The upper bearing of a 13,500 rpm vacuum-pump spindle needs a housing that centres it in an aluminium column and keeps its oil off the motor below. From the column's shelf, in a 106 mm bore, motor windings 72 mm across rise 3 mm; the shaft is 30 mm across up to 14 mm, where a slinger starts whose skirt, 36 to 42 mm across, hangs to 12 mm; the 47 x 12 mm bearing starts at 17 mm, and its outer ring must slide under a 200 N spring and be damped sideways. A 47 mm sleeve enters from above, down to 32 mm, with oil leaving its slots from 38 mm up, and the column has four M5 threads and four 6 mm oil drains on a 94 mm circle, each thread 22.5 degrees clockwise from a drain, seen from above; baking reaches 80 C, and we make 200 pumps a year.

Centring the bearing comes first. The flange is turned 0.03 mm under the column's bore. It is 6061 like the column, so the fit survives baking; carbon steel would add 106 × 11.6e-6 × 60 = 0.07 mm of play.

The bearing's seat is 47.3 mm, with grooves for two O-rings. They allow 0.15 mm of sideways travel and let the outer ring slide under its spring. The tower stops at 37 mm, 1 mm below the sleeve's slots, so oil flies out over it.

Oil leaving the bearing is thrown into a trough 4 mm deep. A standpipe at the trough's inner edge keeps it from the motor; its 31 mm bore clears the shaft by 0.5 mm. Four 5 mm spouts lead the oil out toward the drains, which continue through the 8 mm flange.

A recess 76 mm across and 5 mm deep clears the windings by 2 mm. The part is turned, then drilled.

The model, in FreeCAD:

```python
"""Retainer. It centres in the column, and its flange is the floor of the oil's gutter. A standpipe keeps the trough's oil
from the motor, and four spouts lead it to the gutter."""

import FreeCAD as App
import Part
from FreeCAD import Vector

CLEAR = {3: 3.4, 4: 4.5, 5: 5.5, 6: 6.6, 8: 9, 10: 11}
ALONG_X = App.Placement(Vector(), App.Rotation(Vector(0, 1, 0), 90))


def circle(d, count, z, start=0):
    """Places on a bolt circle; holes run along each place's -z."""
    return [App.Placement(Vector(), App.Rotation(Vector(0, 0, 1), start + 360 * k / count))
            * App.Placement(Vector(d / 2, 0, z), App.Rotation()) for k in range(count)]


def radial(d, count, z, start=0):
    """Places round a cylinder, with holes toward its axis."""
    return [place * ALONG_X for place in circle(d, count, z, start)]


UPPER_W = 12
SEAT_D = 47.3
DAMPER_D = 50.5
DAMPER_W = 2.5
DAMPER_OFF = 3
REGISTER_D = 106
WINDING_ROOM_D = 76
OIL_WAY_D = 6
FEED_ANGLE = 45
WALL_CIRCLE = 94
RETAINER_T, RETAINER_H, TOWER_D, REGISTER_PLAY, WINDING_ROOM_H = 8, 37, 62, 0.03, 5
STANDPIPE_BORE, STANDPIPE_Z, TROUGH, SPOUT_D, SPOUT_Z, SPOUT_L = 31, 13, (34, 46, 9), 5, 11, 10
UPPER_Z = 17
UPPER_DAMPERS = [UPPER_Z + UPPER_W / 2 + off for off in (-DAMPER_OFF, DAMPER_OFF)]
FEED_WAYS, RETURN_WAYS = [circle(WALL_CIRCLE, 2, RETAINER_T, FEED_ANGLE + turn) for turn in (0, 90)]
SPOUTS = radial(TOWER_D, 4, SPOUT_Z, FEED_ANGLE)
RETAINER_HOLES = circle(WALL_CIRCLE, 4, RETAINER_T, 22.5)
RUN_IN = 1  # each hole's tool starts this far outside the surface


def damper_grooves(middles):
    return [Part.makeCylinder(DAMPER_D / 2, DAMPER_W, Vector(0, 0, z - DAMPER_W / 2)) for z in middles]


def turned(*corners):
    """Revolves a half section; a corner is (diameter, z)."""
    points = [Vector(d / 2, 0, z) for d, z in corners]
    half = Part.Face(Part.makePolygon(points + points[:1]))
    return half.revolve(Vector(0, 0, 0), Vector(0, 0, 1), 360)


def ring(bore, d, low, high):
    return turned((bore, low), (d, low), (d, high), (bore, high))


def holes(places, d, depth):
    tool = Part.makeCylinder(d / 2, depth + RUN_IN, Vector(0, 0, -depth))
    return [tool.transformed(place.toMatrix()) for place in places]


def drilled(places, d, depth):
    """Holes that end in the drill's point."""
    point = Part.makeCone(0, d / 2, 0.3 * d, Vector(0, 0, -depth - 0.3 * d))
    return holes(places, d, depth) + [point.transformed(place.toMatrix()) for place in places]


pilot = REGISTER_D - REGISTER_PLAY  # turned to suit its column's gauged register
retainer = turned(
    (WINDING_ROOM_D, 0),
    (pilot - 2 * 0.5, 0), (pilot, 0.5),
    (pilot, RETAINER_T), (TOWER_D, RETAINER_T),
    (TOWER_D, RETAINER_H - 3), (TOWER_D - 2 * 3, RETAINER_H),
    (SEAT_D + 2 * 0.5, RETAINER_H), (SEAT_D, RETAINER_H - 0.5),
    (SEAT_D, STANDPIPE_Z), (STANDPIPE_BORE, STANDPIPE_Z),
    (STANDPIPE_BORE, WINDING_ROOM_H), (WINDING_ROOM_D, WINDING_ROOM_H))
retainer = retainer.cut(damper_grooves(UPPER_DAMPERS))
retainer = retainer.cut(ring(*TROUGH, STANDPIPE_Z))
retainer = retainer.cut(drilled(SPOUTS, SPOUT_D, SPOUT_L))
retainer = retainer.cut(holes(FEED_WAYS + RETURN_WAYS, OIL_WAY_D, RETAINER_T))
retainer = retainer.cut(holes(RETAINER_HOLES, CLEAR[5], RETAINER_T))

result = retainer.removeSplitter()
Part.show(result)
```
